This housing section joins a servo motor's stator end to its brake and rear housing. Its joint faces are 5.5 mm apart. Measure z rearward from the front one, y up, angles from x.

In front is a 51.0 bore, 1.8 deep. Behind is a 56.0 bore. Both joints need a 1 mm O-ring for IP65. The brake magnet, 52 across, sits with its back at z 5.5 and has M3 threads on radius 11.4 at 90, 210 and 330°. Three M3 housing screws come from behind on radius 23 at 30, 150 and 270°, through 3.8 mm passages in the magnet, and reach z -3; they pull against your part. Four M3 tie screws at (27, 16.4) and its quarter turns pull it forward, with 5.5 mm heads.

The motor is 60 mm square, and along its corners a key must reach the four M5 bolts of its front flange, which lie on the diagonals on a 70 mm circle. A 16 mm shaft passes through. Brake leads need a 6 mm grommet hole on radius 17 at 300°. A resin ring 31.6 across reaches z 2, and an 18.6 mm wide power socket at the top reaches z -0.9. Brake torque is 1.2 N m; we need 60,000 yearly.

Two registers, a brake seat and many holes in one short piece suit an A380 die casting, turned from both sides. A 50.97 mm nose enters the front bore and a 55.96 mm spigot the rear one. The front O-ring lies in a face groove, the rear one round the spigot.

A 2.5 mm web carries the magnet and stays 1 mm behind the resin ring. Brake torque puts 1200 / (3 × 11.4) = 35 N on each magnet screw. Their holes are 3.2 mm, so the magnet can shift only 0.2 mm at radius 23, and the housing screws, with 0.4 mm of play a side, still pass.

Bosses run forward from the web to z -1.5 and give those screws 7 mm of M3 thread. The tie screws' lugs are only 1.6 mm thick, but lie flat on the neighbour, so they are squeezed and not bent. Their pockets open to the rear, which lets the die pull straight. The nose is cut away at the top for the socket.

CAD program (FreeCAD, mm):

```python
"""Brake bracket."""

import math
import FreeCAD as App
import Part
from FreeCAD import Vector

BRACKET_AT = 51
HOUSING_AT = 56.5
BRACKET_L = HOUSING_AT - BRACKET_AT
SIDE, FLAT = 60, 38  # the square, and what the corner channels leave of each side
EDGE_R = 1  # edges of the sides
BARREL_R, BARREL_BLEND = 29.9, 2  # the round that stands out in the channels, and its blends
STOCK, LEAD = 0.4, 0.3  # machining stock on castings; lead-in chamfers
DRAFT, CORE_DRAFT = 0.6, 3
ROOT_R, BOSS_R = 0.8, 3.1  # inside corners and screw bosses of the castings
TIE_XY = (27, 16.4)
TIE_LUG, TIE_POCKET_R, LUG_ROOT_R = 1.6, 3.15, 0.4  # pockets for the tie screws' heads; each lug lies flat on the section in front
CLEAR = {2: 2.4, 2.5: 2.9, 3: 3.4}  # clearance holes
REGISTER_D = 56
SPIGOT_L = 4
SPIGOT_D = REGISTER_D - 0.04
CORD, GROOVE_W, GROOVE_DEEP = 1, 1.5, 0.8
SPIGOT_GROOVE_AT = 1.2
BAND_RING_D = 52
BAND_SEAT_D = 51
NOSE_D, NOSE_L, NOSE_BORE_R = BAND_SEAT_D - 0.03, 1.5, 23.7
SOCKET_BODY_W = 18.6
BRAKE_D = 52
BRAKE_BORE = 17.5
BRAKE_SCREW_R = 23
MOUNT_SCREW_R = 11.4
MOUNT_HOLE = 3.2
PLATE_ANGLES = (90, 210, 330)
THROUGH_ANGLES = (30, 150, 270)
LEAD_R = 17
LEAD_ANGLE = 300
PLUG_HOLE = 6
BRAKE_SEAT_D, BRACKET_WEB = BRAKE_D + 0.2, 2.5
WEB_AT = HOUSING_AT - BRACKET_WEB
UP = Vector(0, 0, 1)


def polar(radius, angle):
    return radius * math.cos(math.radians(angle)), radius * math.sin(math.radians(angle))


def circle_of(radius, angles):
    return [polar(radius, angle) for angle in angles]


def pinwheel(x, y):
    return [(x, y), (-y, x), (-x, -y), (y, -x)]


def section(points):
    """A half section through corners (r, z), revolved about z."""
    corners = [Vector(r, 0, z) for r, z in points]
    face = Part.Face(Part.makePolygon(corners + corners[:1]))
    return face.revolve(Vector(0, 0, 0), UP, 360)


def body_outline(z, inset=0):
    """The square with its four channels, which let a key reach the mounting bolts."""
    half, flat, barrel = SIDE / 2 - inset, FLAT / 2 - inset, BARREL_R - inset
    edge_r, blend = EDGE_R - inset, BARREL_BLEND + inset
    diagonal = math.sqrt(0.5)

    # centre of the blend between the flat and the barrel
    v = flat + blend
    u = math.sqrt((barrel + blend) ** 2 - v ** 2)
    k = barrel / (barrel + blend)
    middle = (math.atan2(v, u) - 1.5 * math.pi) / 2

    eighth = [
        (half, flat - edge_r),
        (half - edge_r * (1 - diagonal), flat - edge_r * (1 - diagonal)),
        (half - edge_r, flat),
        (u, flat),
        (u + blend * math.cos(middle), v + blend * math.sin(middle)),
        (u * k, v * k),
    ]
    quarter = eighth + [(barrel * diagonal, barrel * diagonal)] + [(y, x) for x, y in reversed(eighth)]

    edges = []
    for _ in range(4):
        p = [Vector(x, y, z) for x, y in quarter]
        quarter = [(-y, x) for x, y in quarter]
        edges += [
            Part.Arc(p[0], p[1], p[2]).toShape(),
            Part.LineSegment(p[2], p[3]).toShape(),
            Part.Arc(p[3], p[4], p[5]).toShape(),
            Part.Arc(p[5], p[6], p[7]).toShape(),
            Part.Arc(p[7], p[8], p[9]).toShape(),
            Part.LineSegment(p[9], p[10]).toShape(),
            Part.Arc(p[10], p[11], p[12]).toShape(),
            Part.LineSegment(p[12], Vector(quarter[0][0], quarter[0][1], z)).toShape(),
        ]
    return Part.Wire(edges)


def corner_pocket(x, y, radius, z):
    """Room for a screw's head at (x, y), open to the side and to the channel."""
    start, end = Vector(x - radius, y, z), Vector(x, y - radius, z)
    middle = Vector(x - radius * math.sqrt(0.5), y - radius * math.sqrt(0.5), z)
    corners = [end, Vector(SIDE, y - radius, z), Vector(SIDE, SIDE, z), Vector(x - radius, SIDE, z), start]
    lines = [Part.LineSegment(a, b).toShape() for a, b in zip(corners, corners[1:])]
    return Part.Wire([Part.Arc(start, middle, end).toShape()] + lines)


def spigot_cut(z):
    """What the lathe takes off a joint face at z and its spigot with the O-ring groove."""
    r, groove, end = SPIGOT_D / 2, z + SPIGOT_GROOVE_AT, z + SPIGOT_L
    return section([(SIDE, z), (r, z), (r, groove), (r - GROOVE_DEEP, groove), (r - GROOVE_DEEP, groove + GROOVE_W), (r, groove + GROOVE_W),
                    (r, end - LEAD), (r - 2 * LEAD, end + LEAD), (SIDE, end + LEAD)])


def face_groove(ring_d, z):
    """The groove for a face O-ring, from z to the rear."""
    inner = (ring_d + CORD - GROOVE_W) / 2
    return section([(inner, z), (inner + GROOVE_W, z), (inner + GROOVE_W, z + GROOVE_DEEP), (inner, z + GROOVE_DEEP)])


def tie_pocket():
    """Room for a tie screw's head in the bracket, with a round root at the lug."""
    height = BRACKET_L + SPIGOT_L - TIE_LUG
    top_r = TIE_POCKET_R + height * math.tan(math.radians(CORE_DRAFT))
    pocket = Part.makeLoft([corner_pocket(*TIE_XY, TIE_POCKET_R, TIE_LUG), corner_pocket(*TIE_XY, top_r, TIE_LUG + height)], True, True)
    # the root runs out through the open sides
    root = [e for e in pocket.Edges
            if e.CenterOfMass.z < TIE_LUG + 0.01 and max(e.CenterOfMass.x, e.CenterOfMass.y) < SIDE - 1]
    return pocket.makeFillet(LUG_ROOT_R, root)


def socket_outline(z, inset=0):
    x, low, high = SOCKET_BODY_W / 2 + 1 - inset, SIDE / 2 - 10 + inset, SIDE / 2 + 10 - inset
    return Part.makePolygon([Vector(-x, low, z), Vector(x, low, z), Vector(x, high, z), Vector(-x, high, z), Vector(-x, low, z)])


def brake_bracket_casting():
    face, end, web, slope = BRACKET_L + STOCK, BRACKET_L + SPIGOT_L, WEB_AT - BRACKET_AT, 0.3
    nose_r, spigot_r, seat_r, bore_r = NOSE_D / 2 + STOCK, SPIGOT_D / 2 + STOCK, BRAKE_D / 2 - STOCK, BRAKE_BORE / 2 - STOCK

    inset = (BRACKET_L + 2 * STOCK) * math.tan(math.radians(DRAFT + 0.4))
    body = Part.makeLoft([body_outline(-STOCK), body_outline(face, inset)], True, True)
    nose = section([(0, -NOSE_L), (nose_r - 0.1, -NOSE_L), (nose_r, -STOCK), (0, -STOCK)])
    spigot = section([(0, face), (spigot_r + 0.1, face), (spigot_r - 0.1, end), (0, end)])
    casting = body.fuse(nose).fuse(spigot).removeSplitter()

    # a web for the brake's back, and room for its leads in front
    room = section([(0, -NOSE_L), (NOSE_BORE_R, -NOSE_L), (NOSE_BORE_R - slope, web), (bore_r, web), (bore_r - slope, face), (seat_r - 0.2, face), (seat_r + 0.1, end), (0, end)])
    root = [e for e in room.Edges
            if isinstance(e.Curve, Part.Circle) and abs(e.Curve.Radius - (NOSE_BORE_R - slope)) < 0.001 and abs(e.Curve.Center.z - web) < 0.001]
    casting = casting.cut(room.makeFillet(ROOT_R, root))

    # bosses for the housing's screws
    bosses = [Part.makeCone(BOSS_R - slope, BOSS_R + 0.1, NOSE_L + web + 0.1, Vector(x, y, -NOSE_L))
              for x, y in circle_of(BRAKE_SCREW_R - 0.4, THROUGH_ANGLES)]
    casting = casting.fuse(bosses).removeSplitter()

    # the nose is cut away for the power socket
    inset = (NOSE_L - STOCK) * math.tan(math.radians(CORE_DRAFT + 2))
    casting = casting.cut(Part.makeLoft([socket_outline(-NOSE_L), socket_outline(-STOCK, inset)], True, True))

    pocket = tie_pocket()
    for angle in (0, 90, 180, 270):
        casting = casting.cut(pocket.rotated(Vector(0, 0, 0), UP, angle))
    return casting.removeSplitter()


def hole(x, y, radius):
    return Part.makeCylinder(radius, BRACKET_L + SPIGOT_L + NOSE_L + 2, Vector(x, y, -NOSE_L - 1))


nose_r, seat_r, bore_r, end = NOSE_D / 2, BRAKE_SEAT_D / 2, BRAKE_BORE / 2, BRACKET_L + SPIGOT_L
bracket = brake_bracket_casting()
bracket = bracket.cut(section([(SIDE, 0), (nose_r, 0), (nose_r, LEAD - NOSE_L), (nose_r - 2 * LEAD, -LEAD - NOSE_L), (SIDE, -LEAD - NOSE_L)]))
bracket = bracket.cut(face_groove(BAND_RING_D, 0))
bracket = bracket.cut(spigot_cut(BRACKET_L))
bracket = bracket.cut(section([(0, -1), (bore_r, -1), (bore_r, BRACKET_L), (seat_r, BRACKET_L), (seat_r, end - LEAD), (seat_r + 2 * LEAD, end + LEAD), (0, end + LEAD)]))

holes = [hole(x, y, CLEAR[3] / 2) for x, y in pinwheel(*TIE_XY)]
holes += [hole(x, y, MOUNT_HOLE / 2) for x, y in circle_of(MOUNT_SCREW_R, PLATE_ANGLES)]
holes += [hole(x, y, 3 / 2) for x, y in circle_of(BRAKE_SCREW_R, THROUGH_ANGLES)]
holes.append(hole(*polar(LEAD_R, LEAD_ANGLE), PLUG_HOLE / 2))
for cutter in holes:
    bracket = bracket.cut(cutter)

result = bracket.removeSplitter()
Part.show(result)
```
